This floor ties a quadcopter's four arm roots together and carries its slung load. Origin at the aircraft's centre, nose toward −y, mm.

- Arms lie on top. M3 bolts: (±19.0, ±25.2), (±27.0, ±16.3), (±34.9, ±31.5). Fixed 3 mm dowels: (±9.3, ±8.4), (±28.9, ±26.2).
- M3 spacers on top: (±13, 115), (±15, −151).
- Two 3 mm camera cheeks at x ±11, with 7 mm tabs at y −120.5 and −135.5.
- A plug hood takes M3 screws from above at (−3, 75.5) and (−3, 104.5).
- Board screws with 5.5 mm heads are reached from below at (±15.25, ±15.25).
- A 4 mm wide aerial stalk on the centre line, tied down at y 116 and 122.5.
- Two 25 mm load straps at y ±50, 80 N each, downward.
- Radio must pass. No tooling money; 2,000 a year.

Everything here meets a flat face, so the part is one 3 mm phenolic sheet, drilled and routed. It needs no tool and lets radio through.

A 38 mm spine runs along the middle and widens into lobes under the arm roots. At a strap, 80 N acts 18 mm beyond the arms: 80 x 18 / (38 x 3² / 6) = 25 MPa, which the laminate bears. Each strap passes through two 27 x 3 mm slots.

The dowels are fixed elsewhere, so their holes are 3.1 mm and the plate drops over them. Bolt holes are 3.2 mm. Four 7 mm holes let the board screws' heads and key through. The hood's screws come from above, so its two 4.2 mm holes take press nuts from below.

The tab slots have widened ends, so that a round cutter leaves no corner in the tab's way. Beside the arm roots, two 8 x 22 mm windows leave a 4.5 mm bar from front root to rear root.

The part in CadQuery (millimetres):

```python
"""Lower plate."""

import math
import cadquery as cq

MOTOR_X, MOTOR_Y = 240, 217
ARM_ANGLE = math.degrees(math.atan2(MOTOR_Y, MOTOR_X))
M3_CLEAR = 3.2
PRESS_NUT_HOLE = 4.2
DOWEL_CLEAR = 3.1
PLATE_T = 3
ARM_W = 16
ROOT_W = 22
ROOT_END = 46
ARM_BOLTS = [(31, 6), (31, -6), (47, 0)]
ARM_DOWELS = [(12.5, 0), (39, 0)]  # they hold each arm as it is laid on, and aim it
STACK_SQUARE, STACK_ACCESS = 30.5, 7  # the standard 30.5 mm M3 board stack
LOBE_END = 54
SPINE_X = 19
FLANK_X, FLANK_WINDOW_X, FLANK_WINDOW = 42.5, 34, (8, 22, 3)  # a bar ties the front arm's root to the rear one's
LOWER_NOSE = [(7, -150, 3), (10, -155.5, 3), (18.5, -155.5, 4), (21, -140, 10), (21, -108, 10), (SPINE_X, -100, 10)]
LOWER_TAIL = [(SPINE_X, 127, 8)]
TAIL_POST, NOSE_POST = (13, 115), (15, -151)
SLING_SLOTS, SLING_SLOT = (12, 50), (27, 3)  # for the payload's straps
TIE_SLOT = (3, 2.2)
CAMERA_W = 19  # the standard 19 mm micro camera seat
CHEEK_X = (CAMERA_W + PLATE_T) / 2
TAB_Y, TAB_L, TAB_PLAY = (-120.5, -135.5), 7, 0.1
SLOT_RELIEF = 1.6
PLUG_Y = 90
EAR_X = -3
EAR_SPAN = 29
STALK_W = 4
STALK_TIE_Y = (116, 122.5)


def rounded(corners):
    """A polygon of (x, y, corner radius)."""
    points, ends = [cq.Vector(x, y) for x, y, _ in corners], []
    for k, (point, (_, _, radius)) in enumerate(zip(points, corners)):
        come, go = (point - points[k - 1]).normalized(), (points[(k + 1) % len(points)] - point).normalized()
        reach = radius * math.tan(come.getAngle(go) / 2)
        ends.append((point - come * reach, point + go * reach))
    shape = cq.Workplane("XY").moveTo(ends[-1][1].x, ends[-1][1].y)
    for start, end in ends:
        shape = shape.lineTo(start.x, start.y).tangentArcPoint((end.x, end.y), relative=False)
    return shape.close()


def left_and_right(points):
    return points + [(-x, *rest) for x, *rest in reversed(points)]


def front_and_rear(points):
    return points + [(x, -y, *rest) for x, y, *rest in reversed(points)]


def turned(x, y, angle):
    a = math.radians(angle)
    return x * math.cos(a) - y * math.sin(a), x * math.sin(a) + y * math.cos(a)


def on_arm(along, across):
    """A place on the rear left arm, in the frame's x and y."""
    return turned(along, across, ARM_ANGLE)


def square(side):
    return left_and_right(front_and_rear([(side / 2, side / 2)]))


ARM_BOLT_PLACES = left_and_right(front_and_rear([on_arm(*bolt) for bolt in ARM_BOLTS]))
DOWEL_PLACES = left_and_right(front_and_rear([on_arm(*dowel) for dowel in ARM_DOWELS]))
EAR_PLACES = [(EAR_X, PLUG_Y + side * EAR_SPAN / 2) for side in (1, -1)]


def beside_root(x, side):
    """Where the rear left root's inner (1) or outer (-1) side has that x."""
    return x, x * math.tan(math.radians(ARM_ANGLE)) + side * ROOT_W / 2 / math.cos(math.radians(ARM_ANGLE))


def lobes(*inner):
    """The plate's edge round the roots of the two left arms, from the front to the rear; inner leads from a lobe's end to the spine."""
    rear = [(*beside_root(FLANK_X, -1), 6), (*on_arm(LOBE_END, -ARM_W / 2 - 1), 3), *inner]
    return [(x, -y, r) for x, y, r in reversed(rear)] + rear


def flank_windows():
    width, length, radius = FLANK_WINDOW
    return (
        cq.Workplane("XY")
        .pushPoints(left_and_right([(FLANK_WINDOW_X, 0)]))
        .rect(width, length)
        .extrude(PLATE_T)
        .edges("|Z")
        .fillet(radius)
    )


def tab_slots():
    """Slots for the cheeks' tabs, relieved at both ends."""
    places = left_and_right([(CHEEK_X, y) for y in TAB_Y])
    length = TAB_L + TAB_PLAY - SLOT_RELIEF
    return (
        cq.Workplane("XY")
        .pushPoints(places)
        .rect(PLATE_T + TAB_PLAY, length)
        .extrude(PLATE_T)
        .pushPoints([(x, y + side * length / 2) for x, y in places for side in (1, -1)])
        .slot2D(PLATE_T + TAB_PLAY + SLOT_RELIEF, SLOT_RELIEF)
        .extrude(PLATE_T)
    )


middle = lobes((*on_arm(LOBE_END, ARM_W / 2 + 1), 3), (*on_arm(ROOT_END, ROOT_W / 2), 3), (*beside_root(SPINE_X, 1), 2))
plate = (
    rounded(left_and_right(LOWER_NOSE + middle + LOWER_TAIL))
    .extrude(PLATE_T)
    .cut(flank_windows())
    .cut(tab_slots())
)

result = (
    cq.Workplane("XY")
    .add(plate.val())
    .pushPoints(left_and_right(front_and_rear([SLING_SLOTS])))
    .slot2D(*SLING_SLOT, 90)
    .cutBlind(PLATE_T)
    .pushPoints(left_and_right([((STALK_W + TIE_SLOT[1]) / 2, y) for y in STALK_TIE_Y]))
    .slot2D(sum(TIE_SLOT), TIE_SLOT[1], 90)
    .cutBlind(PLATE_T)
    .pushPoints(ARM_BOLT_PLACES + left_and_right([TAIL_POST, NOSE_POST]))
    .circle(M3_CLEAR / 2)
    .cutBlind(PLATE_T)
    .pushPoints(DOWEL_PLACES)
    .circle(DOWEL_CLEAR / 2)
    .cutBlind(PLATE_T)
    .pushPoints(square(STACK_SQUARE))
    .circle(STACK_ACCESS / 2)
    .cutBlind(PLATE_T)
    .pushPoints(EAR_PLACES)
    .circle(PRESS_NUT_HOLE / 2)
    .cutBlind(PLATE_T)
)
```
